This piece centres a pulse encoder behind a servo motor and carries the hood over it. Measured backward from the rear face of the motor's 115 mm square body, which draft narrows there to 113.4 mm, it enters a 106 mm register 3.5 mm deep, has M4 threads to meet at 66 mm radius on the diagonals, and must squeeze a rubber band, 106.2 mm square inside and 113 outside, from 1 to 0.8 mm; the encoder's flange sits at 7.8 mm, with a 49.94 mm pilot 3 mm long and three clamps at 33 mm radius. The hood's feet meet it at 13.3 mm, within an outline 110 mm wide from 50 below the axis to 94 above, its corners cut by 18 mm, with M4 screws at x ±41.5, y 81.5 and x ±40.5, y -38; the hood's rim squeezes a foam band on this piece from 1.5 to 1 mm, and eight tongues, 3.65 mm inside the outline, reach 2.2 mm into it to centre the hood; a 4 mm cable needs a clamp bar with holes 28 mm apart at y 66, splash must stay out, and 3000 are built a year.

The flange has to lead from a square motor to a taller hood, with thin walls and many bosses. Pressure die casting in A380 suits that at 3000 a year; only the working faces are machined.

A 105.94 mm spigot enters the register by 3.3 mm and stops 0.2 short of its floor. Spigot and 50 mm encoder bore are cut in one set-up, so the encoder follows the motor's axis and the screws only clamp.

The gasket's bed is turned 0.8 mm back from the corners that lie outside a 126 mm circle. Those corners land on the motor right at the screws, so metal sets the squeeze, not the fitter's torque.

The encoder sits on a 75 mm pad that also has the clamps' M3 threads. Above the motor's body, a 3.5 mm wall closes the front of the taller part. Two more bosses take the cable's clamp bar.

Left plain, six holes would let splash into the hood. The threads for the clamp bar and the upper hood screws are drilled 10.5 mm deep through 6.5 mm of metal, so they open to the outside: these four screws are set in sealing anaerobic compound, fresh each time they have been out. The upper two screws into the motor stand outside the rubber band, so they have bonded sealing washers under their heads.

The model, in CadQuery:

```python
"""Encoder flange.

z runs backward from the gasket's bed, which lies 0.8 mm behind the motor's rear face; y is up from the motor's axis.
"""

from math import cos, radians, sin, tan
import cadquery as cq

BODY = 115
TIE_R = 66
STOCK = 0.6
CHAMFER = 0.5
PILOT_PLAY = 0.06
GASKET_SET = 0.8
CLEAR = {2.5: 2.9, 3: 3.4, 4: 4.5, 5: 5.5}
TAIL_REGISTER, TAIL_REGISTER_L = 106, 3.5  # centres the encoder flange on the rear bearing
ADAPTER, ADAPTER_R, ADAPTER_STEP, ADAPTER_L, ADAPTER_WALL = 114, 20, 6, 12.5, 3.5
HOOD_W, HOOD_TOP, HOOD_BOTTOM, HOOD_CORNER = 110, 94, -50, 18
GASKET_BED_D = 126  # the corners outside it land on the rear shield, under the screws
HOOD_SCREWS = [(41.5, 81.5), (-41.5, 81.5), (40.5, -38), (-40.5, -38)]
GRIP_SCREWS = [(14, 66), (-14, 66)]
HOOD_BOSS_D = 11.5
ENCODER_PILOT = 50
ENCODER_PAD_D = 75
ENCODER_PAD_Z = 7
CLAMP_R = 33


def polar(r, angle):
    return r * cos(radians(angle)), r * sin(radians(angle))


def ring_of(r, count, start=0):
    return [polar(r, start + k * 360 / count) for k in range(count)]


def lean(depth, angle):
    return depth * tan(radians(angle))


TIES = ring_of(TIE_R, 4, 45)
CLAMP_SCREWS = ring_of(CLAMP_R, 3, 30)


def level(z):
    return cq.Workplane("XY", origin=(0, 0, z))


def turned(profile):
    return cq.Workplane("XZ").polyline([(d / 2, z) for d, z in profile]).close().revolve(360, (0, 0), (0, 1))


def bore(profile):
    return turned([(0, profile[0][1]), *profile, (0, profile[-1][1])])


def posts(points, d, z0, z1, draft):
    """Round drafted bosses from z0 to z1, d across at z1."""
    height = abs(z1 - z0)
    post = cq.Solid.makeCone(
        d / 2 + lean(height, draft), d / 2, height, cq.Vector(0, 0, z0), cq.Vector(0, 0, 1 if z1 > z0 else -1)
    )
    return cq.Workplane("XY").pushPoints(points).eachpoint(lambda loc: post.moved(loc))


def holes(points, d, z0, z1):
    return level(min(z0, z1)).pushPoints(points).circle(d / 2).extrude(abs(z1 - z0))


def square_outline(width, radius):
    return cq.Sketch().rect(width, width).vertices().fillet(radius)


def hood_outline(inset=0, radius=2):
    side, top, bottom = HOOD_W / 2 - inset, HOOD_TOP - inset, HOOD_BOTTOM + inset
    corner = HOOD_CORNER - inset * (1 - tan(radians(22.5)))
    half = [(side - corner, bottom), (side, bottom + corner), (side, top - corner), (side - corner, top)]
    points = half + [(-x, y) for x, y in reversed(half)]
    return cq.Sketch().polygon(points + points[:1]).vertices().fillet(radius)


def drafted(z0, lower, z1, upper):
    """A solid between two outlines, z0 below z1."""
    return level(z0).placeSketch(lower, upper.moved(cq.Location(cq.Vector(0, 0, z1 - z0)))).loft()


ADAPTER_SPIGOT_D, ADAPTER_SPIGOT_L = TAIL_REGISTER - PILOT_PLAY, TAIL_REGISTER_L + GASKET_SET - 0.2
HOOD_THREAD_DEPTH = 10.5


def encoder_flange_casting():
    face, back, inside = -GASKET_SET - STOCK, ADAPTER_L + STOCK, ADAPTER - 2 * ADAPTER_WALL

    # the wall that stands above the body
    slope = lean(ADAPTER_WALL, 4)
    wall = level(ADAPTER_STEP).circle(BODY).extrude(ADAPTER_WALL).cut(
        drafted(
            ADAPTER_STEP, square_outline(inside - 2 * slope, 12 - slope),
            ADAPTER_STEP + ADAPTER_WALL, square_outline(inside, 12),
        )
    )
    slope = lean(back - ADAPTER_STEP, 3)
    pocket = (
        drafted(ADAPTER_STEP, hood_outline(ADAPTER_WALL + slope, 3 - slope), back, hood_outline(ADAPTER_WALL, 3))
        .cut(wall)
        .cut(posts(HOOD_SCREWS, HOOD_BOSS_D, ADAPTER_STEP, back, 3))
    )

    slope = lean(ADAPTER_STEP - face, 2)
    plate = drafted(
        face, square_outline(ADAPTER - 2 * slope, ADAPTER_R - slope),
        ADAPTER_STEP, square_outline(ADAPTER, ADAPTER_R),
    )
    slope = lean(back - ADAPTER_STEP, 2)
    hood = drafted(ADAPTER_STEP, hood_outline(), back, hood_outline(slope, 2 - slope))

    # screw bosses, encoder pad and spigot
    tip, floor = -ADAPTER_SPIGOT_L - STOCK, ADAPTER_STEP - ADAPTER_WALL - 0.5
    return (
        plate.union(hood)
        .cut(pocket)
        .union(posts(GRIP_SCREWS, 9, ADAPTER_STEP, back, 3))
        .cut(posts(HOOD_SCREWS[2:], 2.5, back, back - 7, 2.5))
        .union(posts([(0, 0)], ENCODER_PAD_D, ADAPTER_STEP, ENCODER_PAD_Z + STOCK, 5))
        .union(posts([(0, 0)], TAIL_REGISTER + 2 * STOCK, face, tip, 3))
        .cut(bore([(TAIL_REGISTER - 7, tip), (TAIL_REGISTER - 8, floor), (ENCODER_PILOT - STOCK, floor),
                   (ENCODER_PILOT - STOCK - 0.8, ENCODER_PAD_Z + STOCK)]))
    )


tip = -ADAPTER_SPIGOT_L
flange = (
    encoder_flange_casting()
    .cut(turned([(0, tip), (ADAPTER_SPIGOT_D - 1, tip), (ADAPTER_SPIGOT_D, tip + CHAMFER), (ADAPTER_SPIGOT_D, 0),
                 (GASKET_BED_D, 0), (GASKET_BED_D, -GASKET_SET), (2 * BODY, -GASKET_SET), (2 * BODY, tip - 2),
                 (0, tip - 2)]))
    .cut(bore([(2 * BODY, ADAPTER_L + 2), (2 * BODY, ADAPTER_L), (ENCODER_PAD_D + 4, ADAPTER_L),
               (ENCODER_PAD_D + 4, ENCODER_PAD_Z), (ENCODER_PILOT + 1, ENCODER_PAD_Z),
               (ENCODER_PILOT, ENCODER_PAD_Z - CHAMFER), (ENCODER_PILOT, 0)]))
    # the upper two lead into the hood: sealing washers under the heads
    .cut(holes(TIES, CLEAR[4], -GASKET_SET, ADAPTER_STEP))
    # the threads above the motor's body go right through; their screws are set in sealing compound
    .cut(holes(HOOD_SCREWS + GRIP_SCREWS, 4, ADAPTER_L, ADAPTER_L - HOOD_THREAD_DEPTH))
    .cut(holes(CLAMP_SCREWS, 3, 0, ENCODER_PAD_Z))
)

result = flange
```
